Along each side of a battery pack, live strips are welded across the cells' ends. This sheet covers them; on one side it also keeps them from a return strap that runs just outside. Datum: the axis of a fuse lead that sticks out at both sides.

- Strips to cover: from 14 mm behind the lead to 53 mm ahead of it, and from 11.6 mm to 2.7 mm below it.
- Parts of them that reach further: on each side a tab 2 mm wide rises to 3.2 mm above the lead, where its end is soldered; on one side it passes behind the return strap. On that side a strip also runs down to the board and is soldered there. On the other side the strip that is welded to the lead rises round it, to 2.7 mm above it, and only the plastic cover lies outside.
- Return strap: 4 mm high, level with the lead, in a heat-shrink sleeve from 3 mm to 55 mm ahead of it.
- Lead: 1 mm diameter. On the return strap's side the strap is put on and welded to it after the sheet; on the other side the lead is welded before the sheet goes on.
- Circuit board: top 12.4 mm below the lead.
- Room for the sheet's thickness: 0.3 mm.
- At most 12.6 V; up to 60 C.
- It must stay in place by itself during assembly.
- One outline should serve both sides: 40,000 a year.

For 12.6 V almost any sheet insulates well enough. It must above all resist being cut by strip edges, so I choose adhesive fish paper, 0.25 mm thick, which sticks straight to the strips.

The sheet is 70 x 14 mm. It reaches from 15 mm behind the lead to 55 mm ahead, at least 1 mm past the strips at each end. Its lower edge stops 0.4 mm above the board, and its upper edge is level with the top of the return strap. So it lies between the strap and the tab behind it, but some live metal stays bare: the top 1.2 mm of each tab, which must be soldered and which the strap's sleeve keeps from the strap; the foot of the strip that runs down to the board; and, on the side without the strap, the strip round the lead, in the slot and for 0.7 mm above the sheet. That strip has the lead's own potential and faces only the plastic cover.

A slot 3 mm wide, open at the top, leaves 1 mm on each side of the lead, so the sheet goes on without careful threading, whether the lead is welded before or after. Both sides have the lead at the same place, and one outline fits both. They differ only in which face is sticky, so half are cut with the sheet turned over. A steel-rule die cuts it, with rounded corners.

The model, in CadQuery:

```python
"""Insulator."""

import cadquery as cq

PAPER = 0.25
INSULATOR = [(-15, -12, 1), (55, -12, 1), (55, 2, 1), (1.5, 2, 0.5), (1.5, -1.5, 1), (-1.5, -1.5, 1), (-1.5, 2, 0.5), (-15, 2, 3)]


outline = INSULATOR
thickness = PAPER

piece = cq.Workplane("XY").polyline([p[:2] for p in outline]).close().extrude(thickness)
for x, y, radius in outline:
    corner = cq.selectors.NearestToPointSelector((x, y, thickness / 2))
    piece = piece.edges("|Z").edges(corner).fillet(radius)

result = piece
```
